Each wheel of a forging manipulator's truck is driven by an open gear that dips below the side beam. We need a cover under that gear, against scale from the track and to catch dripping grease.

Heights are below the axle's centre; crosswise distances run from the beam's inner face toward the wheel.
- Gear: 540 mm outside diameter, from 135 to 235 mm crosswise, lowest point at 270.
- Fixing strip: underside at 250, from 0 to 35 mm crosswise, with three M6 threads 14 mm in, at the axle and 250 mm to each side.
- The wheel's rim starts at 240 mm crosswise and turns.
- Fixed ironwork on the track reaches up to 325.
- The beam's nose ends 325 mm ahead of the axle.
- No load but its own weight and shock; it must come off from below.
- 24 a year.

The cover has to hang from a strip on one side only and pass under a gear that sticks out 20 mm below it. A Z does that from one sheet: a flange on the strip, a short drop, and a flat floor under the teeth.

It is laser-cut from 3 mm S235 and bent twice at 6 mm inside radius. The floor's upper face lies 29 mm below the strip, which leaves 9 mm under the gear. The section is 233 mm wide and starts 2 mm in from the beam's face, so its free edge stays 5 mm off the turning rim and still covers the gear's full width.

At 620 mm long it reaches 40 mm past the gear at each end. Three 6.6 mm holes take the M6 screws. The free edge has no lip, so the floor must be wiped before grease builds up.

The part in build123d (millimetres):

```python
"""Gear pan.

X runs crosswise toward the wheel, from 2 mm in from the beam's inner face; Y is up, from the flange's underside, 253 mm below the axle's centre;
Z runs along the beam, from the axle.
"""

from functools import cache
from math import cos, radians, sin
from build123d import *

CLEAR = {6: 6.6, 8: 9, 10: 11, 12: 13.5, 16: 17.5, 20: 22, 24: 26, 30: 33, 48: 50}  # clearance holes, ISO 273
BEAM_IN = 1180
PAN_L, PAN_T, PAN_Y, PAN_PATH = 620, 3, BEAM_IN + 2, [30, (-90, 6), 14, (90, 6), 188]  # under each wheel gear
PAN_SCREWS = [(k * 250, PAN_Y + 12) for k in (-1, 0, 1)]  # along the beam from the axle, and crosswise from the track's middle, as BEAM_IN is


def polar(radius, angle, about=(0, 0)):
    return about[0] + radius * cos(radians(angle)), about[1] + radius * sin(radians(angle))


def band(path, thickness):
    """The edge of a bent strip that starts along X. path: lengths of flats, and (angle, inside radius) of bends, positive toward Y."""
    point, heading = (0, 0), 0
    with BuildSketch() as sketch:
        with BuildLine():
            Line(point, (0, thickness))
            for part in path:
                if isinstance(part, tuple):
                    angle, inside = part
                    hand = 1 if angle > 0 else -1
                    radius = inside + thickness * (angle > 0)
                    centre = polar(radius, heading + 90 * hand, point)
                    for r in (inside, inside + thickness):
                        ThreePointArc(*[polar(r, heading - 90 * hand + angle * k / 2, centre) for k in range(3)])
                    heading += angle
                    point = polar(radius, heading - 90 * hand, centre)
                else:
                    end = polar(part, heading, point)
                    Line(point, end)
                    Line(polar(thickness, heading + 90, point), polar(thickness, heading + 90, end))
                    point = end
            Line(point, polar(thickness, heading + 90, point))
        make_face()
    return sketch.sketch


def plate(face, thickness, mode=Mode.ADD):
    """Extrudes a face to both sides of its plane."""
    extrude(face, thickness / 2, both=True, mode=mode)


def facing(point, way, x_way=None):
    """A place whose Z points that way."""
    return Location(Plane(origin=point, z_dir=way, x_dir=x_way))


def bored(diameter, depth, places):
    """Flat-ended holes that go in against the Z of their places."""
    with Locations(*places):
        Cylinder(diameter / 2, depth, align=(Align.CENTER, Align.CENTER, Align.MAX), mode=Mode.SUBTRACT)


@cache
def make_gear_pan():
    with BuildPart() as pan:
        plate(band(PAN_PATH, PAN_T), PAN_L)
        bored(CLEAR[6], PAN_T, [facing((y - PAN_Y, 0, x), (0, -1, 0)) for x, y in PAN_SCREWS])
    return pan.part


result = make_gear_pan()
```
